An outdoor electrical wall box has no gasket, so its roof has to keep rain off the door's top edge. Please design that roof; 10,000 a year.

Heights count from the top of the box's flanges, which the roof rests on; depths count forward from the box's rear face.

- Box: 365 mm wide, 112 deep, with flanges reaching 16 mm in along the sides and back.
- Door: front face at 115, sides 187 from the centre. Latched, its top edge is 4 mm below the flanges' top and needs at least 10 mm of overlap. Let down for opening, it is 22.5 mm below and must swing out freely.
- Building wall: 6 mm behind the box.
- On top, centred at depth 57: a bolt-on conduit hub or a blanking plate over a 63 mm opening, with four 10-32 screws at ±41 mm across and ±30 mm front to back. The plate is domed over the opening; its hollow is 3.5 mm deep and 72 mm across at the top. Water on the roof must not run into the opening or past the screws.

The roof must overlap the latched door yet let the lowered door swing out. A skirt ending 14.5 mm below the flanges does both: it covers the latched door by 10.5 mm and clears the lowered one by 8 mm.

I draw it as one shallow pan from 1.5 mm galvanised steel DX51D, so the skirt runs round the corners without seams. It is spot welded to the box and powder coated with it. The inside corner radius is 6 mm, four thicknesses, for the draw.

At 380 x 125 mm outside, the skirt leaves 1.5 mm beside the door and 3.5 mm in front of it. Its rear side stands 5 mm behind the box, 1 mm short of the building.

The metal round the 63 mm opening is raised 2.5 mm, so water on the flat runs round it. The opening and screw holes are pierced after drawing, which would otherwise distort them. The four 7 mm holes take blind weld nuts, which let no water through.

The part in OpenSCAD (millimetres):

```openscad
// Rain cap. The origin is the hub opening's centre, level with the flat roof's outside:
// the flanges' top is at z = -1.5, the box's rear face at y = 57, and the front lies toward -y.
// CAP_FRONT, CAP_BACK and HUB_Y count from the box's rear face, negative forward.

$fn = 96;
eps = 0.01;

HUB_NUT_HOLE = 7;  // hole in the sheet for a watertight blind ring-projection weld nut 10-32
T = 1.5;
CAP_W = 380;
CAP_FRONT = -120;
CAP_BACK = 5;
CAP_H = 16;
// least radii of a drawn pan
CAP_CORNER = 7.5;
CAP_EDGE = 4.5;
HUB_Y = -57;
HUB_HOLE = 63;
HUB_RIM_D = 70;
HUB_RIM_H = 2.5;
HUB_SCREWS = [for (x = [-41, 41], y = [-30, 30]) [x, y]];  // seat of a bolt-on conduit hub

// A corner of the pan, rounded at its top edge.
module corner_post(inset, bottom) {
    r = CAP_CORNER - inset;
    edge = CAP_EDGE - inset;
    steps = $fn / 4;
    rotate_extrude()
        polygon(concat(
            [[0, bottom], [r, bottom]],
            [for (i = [0:steps])
                let (a = 90 * i / steps)
                [r - edge + edge * cos(a), -inset - edge + edge * sin(a)]],
            [[0, -inset]]
        ));
}

// The cap as a solid: its outside, or its inside at an inset of one thickness.
module cap_form(inset, bottom = -CAP_H) {
    translate([0, (CAP_FRONT + CAP_BACK) / 2 - HUB_Y, 0])
        hull()
            for (x = [-1, 1], y = [-1, 1])
                translate([x * (CAP_W / 2 - CAP_CORNER),
                           y * ((CAP_BACK - CAP_FRONT) / 2 - CAP_CORNER), 0])
                    corner_post(inset, bottom);
    // the rim's 45 degree flank runs on into the pan by eps
    translate([0, 0, -inset - eps])
        cylinder(h = HUB_RIM_H + eps, r1 = HUB_RIM_D / 2 + HUB_RIM_H + eps, r2 = HUB_RIM_D / 2);
}

module hole(d) {
    translate([0, 0, -CAP_H - 1])
        cylinder(h = CAP_H + HUB_RIM_H + 2, d = d);
}

difference() {
    cap_form(0);
    cap_form(T, bottom = -CAP_H - eps);
    hole(HUB_HOLE);
    for (p = HUB_SCREWS)
        translate(p)
            hole(HUB_NUT_HOLE);
}
```
